Strips like this cover the front of a chromatography cabinet between its fluid modules, and carry clips for columns. Each serves one row of three modules. Datum: the row's centre height; x in mm, to the right seen from behind.
- Module faceplates are 70 wide and 80 high, at x -212, -40 and 130. To come out, a faceplate first drops 2 mm off its hooks.
- Rows repeat every 93 mm. The cabinet's sides are at x -256.5 and 265.
- The panel behind has M4 threads at x -126, 45 and 208, 36 above and 30 below the datum. Spacers hold the strip 2.5 mm off it.
- Clips slide sideways on M3 bolts with a 3.7 mm square neck and a round head, 6.5 mm across and 1.6 thick, behind the strip. Snapping in a column presses with about 30 N (estimate).
- Salty drips and wiping with ethanol.
- The cabinet is carried by hand, so weight counts.
- 1,800 a year.

A faceplate must be able to drop before it comes out, so its opening can't simply follow its outline. Each is 71.6 × 83.6 mm and sits 1 mm low. That leaves 0.8 mm at the sides and top and 2.8 mm below, enough for the 2 mm drop.

The clips run in slots 4 mm wide. The bolt's square neck can't turn in them, and its 6.5 mm head enters through a 7 mm keyhole near one end. Behind the strip the 1.6 mm head has 2.5 mm of room. Each pair of slots lies between an upper and a lower screw, in line with the middle of the slots, so a push on a clip is held close by.

The strip is laser-cut from 3 mm aluminium 5052, which doesn't rust where the coat is scratched by sliding bolts. It weighs about 0.23 kg; steel would weigh 0.67. Edges are brushed before powder coating. At 92.5 mm high, it leaves 0.5 mm to the next row's strip.

CAD program (build123d, mm):

```python
"""Fascia."""

from build123d import *

LEFT = -256.5
RIGHT = 265
COLUMNS = (-212, -40, 130)
PLATE = (70, 80)
FASCIA = (-46, 46.5)
FASCIA_T = 3
FASCIA_SCREWS, FASCIA_OPENING, UNHOOK = [(x, y) for x in (-126, 45, 208) for y in (36, -30)], (PLATE[0] + 1.6, PLATE[1] + 3.6), 2
HOLDER_RAILS, RAIL_ROWS = [(-171, -81), (1, 89), (171, 245)], (16, -6)
KEYHOLE = 7
CUT = Mode.SUBTRACT


def between(x0, x1, y0, y1):
    with Locations((x0, y0)):
        Rectangle(x1 - x0, y1 - y0, align=Align.MIN)


with BuildPart() as fascia:
    with BuildSketch():
        between(LEFT + 0.5, RIGHT, *FASCIA)
        with Locations([(x, -UNHOOK / 2) for x in COLUMNS]):
            RectangleRounded(*FASCIA_OPENING, 10.8, mode=CUT)
        for x0, x1 in HOLDER_RAILS:
            with Locations([((x0 + x1) / 2, z) for z in RAIL_ROWS]):
                SlotCenterToCenter(x1 - x0, 4, mode=CUT)
            with Locations([(x0 + 1, z) for z in RAIL_ROWS]):
                Circle(KEYHOLE / 2, mode=CUT)
        with Locations(FASCIA_SCREWS):
            Circle(4.5 / 2, mode=CUT)
    extrude(amount=FASCIA_T)

result = fascia.part
```
